Shoulder joint of a wearable arm controller: two ball bearings share one long bore. A wave spring between their outer rings pushes them apart and so takes out the play, until adhesive sets around them. The spring is far too short to span the distance, and this part fills the rest.

- Bore of the housing: 21.02 mm.
- Bearings: 21 mm outside, with 42 mm between their facing sides. Their outer rings reach inward to 15.3 mm.
- Spring: lies against the rear bearing. It is 2.2 mm high when free, and gives the wanted 20 N at 1.2 mm.
- Inside, a 14 mm sleeve turns with the axle and must not be touched.
- The part has to drop in by hand after the front bearing.
- 40 a year are needed.

Length is the one size that matters: 42 − 1.2 = 40.8 mm leaves the spring its working height. The spring gains 20 N over 1 mm, so an error of 0.1 mm in length changes the preload by only 2 N. Ordinary turning tolerance will do.

The force is trivial. 20 N on a ring of 60 mm² is 0.3 MPa, so the wall can be as thin as the lathe cuts comfortably. It is 0.95 mm, between 20.9 and 19 mm in diameter. The outside drops freely into the bore, and the inside stays 2.5 mm clear of the turning sleeve all round.

It is turned and parted off from 6061 bar. The faces come square from the same chucking or a light facing cut, which lets the spring press evenly.

CAD program (CadQuery, mm):

```python
"""Shoulder outer spacer."""

import cadquery as cq

SEAT = 21  # bearings 6801
SPREAD = 42  # between the two
LIP_BORE = 19
WAVE_ROOM = 1.2


def ring(outside, inside, start, end):
    return (
        cq.Workplane("XY")
        .workplane(offset=start)
        .circle(outside / 2)
        .circle(inside / 2)
        .extrude(end - start)
    )


result = ring(SEAT - 0.1, LIP_BORE, 0, SPREAD - WAVE_ROOM)
```
